Design the thumb piece for the on-off switch of a toy pistol, 200,000 a year, in the same amber look as its lenses.

It sits on the sloping back of the pistol's tail. Let y = 0 be the outer surface there, y outward and x down the slope. The wall is 2 mm thick and splits along the seam, so the piece is laid in before the halves close. The slot in it runs from x = -5.2 to 3.2 and is 4.4 mm wide.

Below is a slide switch with its face at y = -3.8. Its lever is 1.5 mm square, ends at y = -0.8 and is at x = 0 when off. Switching on moves it 2 mm up the slope. The switch has its own detent and stops. A thumb pushes with about 2 N, and the slot should stay covered in both positions.

The slider is a cap outside, a neck through the slot and a foot inside, so the closed shells hold it without any fastener. It is an amber SAN moulding, parted down its middle.

The cap is 20 mm long and 7.2 mm wide, so it covers the slot at both ends of the 2 mm stroke. It stands 4.2 mm high, and four slanted grooves on each flank give the thumb a hold.

The neck is 5.6 mm long and 4 mm wide. It leaves about 0.4 mm at the slot's ends, so the switch's own stops end the stroke, not the neck. The foot, 10 x 7.2 x 1.2 mm, has 0.15 mm of play under the wall and stays 0.45 mm clear of the switch.

A gap of 1.7 mm across foot and neck forms a fork for the 1.5 mm lever. It is open below and at both sides, so the slider simply drops over the lever.

The model, in FreeCAD:

```python
"""Power slider."""

import math
import FreeCAD as App
import Part
from FreeCAD import Vector

DRAFT = math.tan(math.radians(1))
PLAY = 0.2
LEVER = 1.5
WALL = 2
SLIDER_L, SLIDER_W, SLIDER_H, SLIDER_NECK = 20, 3.6, 4.2, 2.8


def outline(corners, inset=0, z=0):
    """A closed wire through counterclockwise corners (x, y) or (x, y, radius), moved in by inset."""
    points, count = [Vector(c[0], c[1], z) for c in corners], len(corners)
    ways = [(points[(k + 1) % count] - points[k]).normalize() for k in range(count)]
    stops = []
    for k, corner in enumerate(corners):
        before, after = ways[k - 1], ways[k]
        point = points[k] + (after - before) * (inset / before.cross(after).z)
        if len(corner) == 2:
            stops.append([point])
            continue
        radius = max(corner[2] - inset, 0.1)
        half = math.acos(before.dot(after)) / 2
        reach, bulge = radius * math.tan(half), radius / math.cos(half) - radius
        stops.append([point - before * reach, point + (after - before).normalize() * bulge, point + after * reach])
    edges = []
    for k, stop in enumerate(stops):
        if len(stop) == 3:
            edges.append(Part.Arc(*stop).toShape())
        edges.append(Part.LineSegment(stop[-1], stops[(k + 1) % count][0]).toShape())
    return Part.Wire(edges)


def slab(corners, *levels):
    """A solid through one outline at several levels (z, inset): draft and chamfers."""
    return Part.makeLoft([outline(corners, inset, z) for z, inset in levels], True, True)


def drafted(corners, z0, z1, inset=0, draft=DRAFT):
    """The outline stands at z0 and narrows toward z1; a negative draft widens it."""
    return slab(corners, (z0, inset), (z1, inset + abs(z1 - z0) * draft))


def both_sides(corners, half, bevel=0):
    """A solid that is drafted both ways from z = 0, with bevelled edges."""
    side = [(half - bevel, (half - bevel) * DRAFT), (half, bevel)] if bevel else [(half, half * DRAFT)]
    return slab(corners, *[(-z, i) for z, i in reversed(side)], (0, 0), *side)


def oblong(x0, x1, y0, y1, radius=None):
    return [(x, y, radius) if radius else (x, y) for x, y in ((x0, y0), (x1, y0), (x1, y1), (x0, y1))]


def slot(at, length, width, angle=0):
    cos, sin = math.cos(math.radians(angle)), math.sin(math.radians(angle))
    return [(at[0] + x * cos - y * sin, at[1] + x * sin + y * cos, r) for x, y, r in oblong(-length / 2, length / 2, -width / 2, width / 2, 0.45 * width)]


half, foot = SLIDER_L / 2, -WALL - 0.15
part = both_sides([(-half, 0.1), (half, 0.1), (half, 2.4), (half - 1.6, SLIDER_H), (4 - half, SLIDER_H), (-half, 1.6)], SLIDER_W, 0.7)
part = part.cut([drafted(slot((x, 2.1), 2.3, 1.5, 20), way * 1, way * (SLIDER_W + 1), 0, -DRAFT) for x in (-4.6, -1, 2.6, 6.2) for way in (-1, 1)])

# Neck, foot and the fork for the switch's lever
part = part.fuse(both_sides(oblong(-SLIDER_NECK, SLIDER_NECK, foot - 0.5, 0.6), 2))
part = part.fuse(both_sides(oblong(-5, 5, foot - 1.2, foot), SLIDER_W))
fork = Part.makeBox(LEVER + PLAY, -0.1 - (foot - 2), 2 * (SLIDER_W + 1), Vector(-(LEVER + PLAY) / 2, foot - 2, -SLIDER_W - 1))
part = part.cut(fork)

result = part.removeSplitter()
Part.show(result)
```
